- Takes torque from a chain wheel and passes it to a track sprocket between two bearings.
- Datum: the shaft's inner end, x outward.
- Chain wheel hub: C45, bore 25 mm, x = 0 to 80 mm, for an 8 x 7 mm key.
- Bearing inner rings: bore 25 mm, x = 80 to 114 mm and 267.5 to 301.6 mm.
- Sprocket hub: S355, bore 25 mm, 105 mm long, centred at x = 190.8 mm, for an 8 x 7 mm key.
- A 32 mm retaining plate goes on each end with an M10 bolt. Tightening it must not squeeze the bearings.
- Peak torque 406 N m, in both directions; chain pull 4.5 kN at x = 74 mm.
- Wet and gritty. 4,000 a year.

The bearings fix the diameter at 25 mm, so the steel has to supply the strength. At a keyseat 4 mm deep I count only a 21 mm core: 16 x 406 N m / (π x 21³) = 223 MPa of shear, equal to some 390 MPa in tension, before any bending. C45 would have almost nothing left. Tempered 42CrMo4 yields at around 750 MPa.

Each key carries 406 / 0.0125 = 32.5 kN on 3 mm of height. The sprocket's hub is the softer steel, so its key is 100 mm long and presses with 118 MPa. The chain wheel's is 70 mm and reaches 175 MPa in C45.

The shaft is 303.6 mm long, 2 mm more than hubs and bearings span. The end plates therefore seat on the shaft and put no thrust on the bearings. Both ends are tapped M10, 26 mm deep. One plain diameter of 24.98 mm can be ground centreless after turning the ends. The seats are milled last, because a shaft with long keyseats does not run true between the grinding wheels.

The model, in CadQuery:

```python
"""Drive shaft, along z from its inner end: z here is the brief's x. The keyseats are on the +x side."""

import cadquery as cq

LEAD_IN = 1
TRACK_X = 412
BEARING_BORE = 25
FORK_GAP = 130  # between the two plates that hold the bearings
END_THREAD, END_CORE = 26, 32  # depths in the shafts' ends
AXLE_D = 24.98
SHAFT_PROUD = 2
SPROCKET_KEY = (8, 7, 100, 4)
BIG_KEY = (8, 7, 70, 4)
UCF_Z = 35.8
PLATE_T = 10
CARRIER_L = 80
CARRIER_X = TRACK_X - FORK_GAP / 2 - PLATE_T - UCF_Z  # it bears on the inner flange bearing
SHAFT_X = (CARRIER_X - CARRIER_L, 2 * TRACK_X - CARRIER_X + SHAFT_PROUD)


def keyseat(shaft, key, at):
    """A closed keyseat on the +x side of a shaft along z."""
    seat = cq.Plane(origin=(shaft / 2 - key[3], 0, at), xDir=(0, 0, 1), normal=(1, 0, 0))
    return cq.Workplane(seat).slot2D(key[2], key[0]).extrude(key[1])


def tapped_end(body, thread, core, end):
    """A blind thread in a shaft's end, with its deeper core hole."""
    body = body.faces(end).workplane(origin=(0, 0, 0)).hole(thread, END_THREAD)
    return body.faces(end).workplane(origin=(0, 0, 0)).hole(core, END_CORE)


SHAFT_L = SHAFT_X[1] - SHAFT_X[0]
SHAFT_KEYS = {BIG_KEY: CARRIER_L / 2, SPROCKET_KEY: TRACK_X - SHAFT_X[0]}  # from the inner end

shaft = cq.Workplane("XY").circle(AXLE_D / 2).extrude(SHAFT_L).edges("%CIRCLE").chamfer(LEAD_IN)
for key, at in SHAFT_KEYS.items():
    shaft = shaft.cut(keyseat(BEARING_BORE, key, at))
shaft = tapped_end(shaft, 10, 8.5, "<Z")
shaft = tapped_end(shaft, 10, 8.5, ">Z")

result = shaft
```
